A hobby servo turns the plastic side plate of a camera cradle, and this part connects the two. Distances run outward from the end of the servo's shaft.
- Shaft: 24-tooth spline, 5.76 mm over the tips, 5.14 mm at the roots, 3.4 mm long. The servo's own 2.6 × 8 mm screw, head 5 mm across, goes into its end.
- A fixed 13 mm collar on the servo ends at −3.9 mm.
- Side plate: inner face at 2.04 mm, 6.35 mm thick, with a 12.7 mm centre hole and four 6-32 clearance holes on a 19.56 mm circle. Its screws, 11.1 mm long, come from outside.
- Peak torque is 0.63 N m. A knock can add 50 N along the shaft.
- The plate must run true to the shaft, and the centre screw must stay reachable with the plate fitted.
- Quantity: 500 a year, for indoor equipment.

At 0.63 N m the spline carries about 230 N around its rim, under 10 N a tooth. I turn the part in 6061-T6, broach the socket and tap the flange.

The space between collar and side plate fixes the thickness. A 3.4 mm socket plus a 2.04 mm web under the screw's head makes 5.44 mm, and the part clears the collar by 0.5 mm. The plate's screws then engage 4.76 mm, more than their 3.5 mm diameter, and don't come out at the back.

The flange is 25.4 mm across, which leaves 1.2 mm outside the threads. A 12.4 mm pilot, 1 mm high, centres the side plate in its own hole, and the centre screw sits in a 6.5 mm well inside the pilot. An undercut ends the broached teeth, and a chamfer leads the spline in.

CAD program (CadQuery, mm):

```python
"""Horn. z = 0 is the socket's mouth; the shaft ends at z = 3.4, and +z points outward, to the side plate."""

from math import cos, radians, sin, sqrt
import cadquery as cq

LEAD_IN = 0.4  # chamfer at the socket's mouth
NO6_D = 3.505
CENTRE_CLEAR = 2.8
SHAFT_TOP = 13.2
SPLINE_TEETH, SPLINE_D, SPLINE_ROOT, SPLINE_L = 24, 5.76, 5.14, 3.4  # 24-tooth standard servo spline
HUB_PCD = 19.56
FLANGE_D = 25.4
SOCKET_DEPTH, SOCKET_BORE, SPLINE_PLAY = SPLINE_L, 5.3, 0.02  # a push fit on the 24-tooth spline
UNDERCUT_D, UNDERCUT_W = 6.2, 0.5  # at the socket's floor, where the broach runs out
SCREW_WELL_D = 6.5
PILOT_H, PILOT_PLAY = 1, 0.3
TURNED_CHAMFER = 0.3
GAP = 31.75  # half of it lies between the cradle's middle and the top of the servo's ears, from which SHAFT_TOP counts
CHEEK_GAP = 62.23  # between the inner faces of the cradle's two side plates
CHEEK_BORE = 12.7
CHEEK_IN = CHEEK_GAP / 2
WEB = CHEEK_IN - GAP / 2 - SHAFT_TOP  # under the centre screw's head
HORN_L = SOCKET_DEPTH + WEB
SOCKET_TEETH_L = SOCKET_DEPTH - UNDERCUT_W
CORNERS = [(-1, -1), (1, -1), (1, 1), (-1, 1)]


def square_pattern(pcd):
    return [(i * pcd / sqrt(8), j * pcd / sqrt(8)) for i, j in CORNERS]


HUB_SCREWS = square_pattern(HUB_PCD)


def serration(tip_d, root_d):
    """The corners of the servo's spline."""
    step = radians(180 / SPLINE_TEETH)
    return [(d / 2 * cos(k * step), d / 2 * sin(k * step)) for k, d in enumerate([tip_d, root_d] * SPLINE_TEETH)]


SOCKET_TEETH = serration(SPLINE_D + SPLINE_PLAY, SPLINE_ROOT + SPLINE_PLAY)


def socket_profile(top):
    """Half section of the horn's bore, from the top down to the spline socket's mouth."""
    c, well, seat = TURNED_CHAMFER, SCREW_WELL_D / 2, SOCKET_DEPTH + WEB
    mouth = [(well + c, top), (well, top - c)] if top - seat > well + c else [(well, top)]
    return [*mouth, (well, seat), (CENTRE_CLEAR / 2, seat), (CENTRE_CLEAR / 2, SOCKET_DEPTH), (UNDERCUT_D / 2, SOCKET_DEPTH),
            (UNDERCUT_D / 2, SOCKET_TEETH_L), (SOCKET_BORE / 2, SOCKET_TEETH_L), (SOCKET_BORE / 2, LEAD_IN), (SOCKET_BORE / 2 + LEAD_IN, 0)]


def flange_profile(face, thickness, pilot_d):
    """Half section of a flange and the pilot on its face, from under the rim upward."""
    c, rim, pilot = TURNED_CHAMFER, FLANGE_D / 2, pilot_d / 2
    return [(rim - c, face - thickness), (rim, face - thickness + c), (rim, face - c), (rim - c, face),
            (pilot, face), (pilot, face + PILOT_H - c), (pilot - c, face + PILOT_H)]


HORN_FLANGE = flange_profile(HORN_L, HORN_L, CHEEK_BORE - PILOT_PLAY)
top = HORN_L + PILOT_H

hub = cq.Workplane("XZ").polyline(HORN_FLANGE + socket_profile(top)).close().revolve(360, (0, 0), (0, 1))
teeth = cq.Workplane("XY").polyline(SOCKET_TEETH).close().extrude(SOCKET_TEETH_L)
taps = cq.Workplane("XY").pushPoints(HUB_SCREWS).circle(NO6_D / 2).extrude(top)  # tapped 6-32

result = hub.cut(teeth).cut(taps)
```
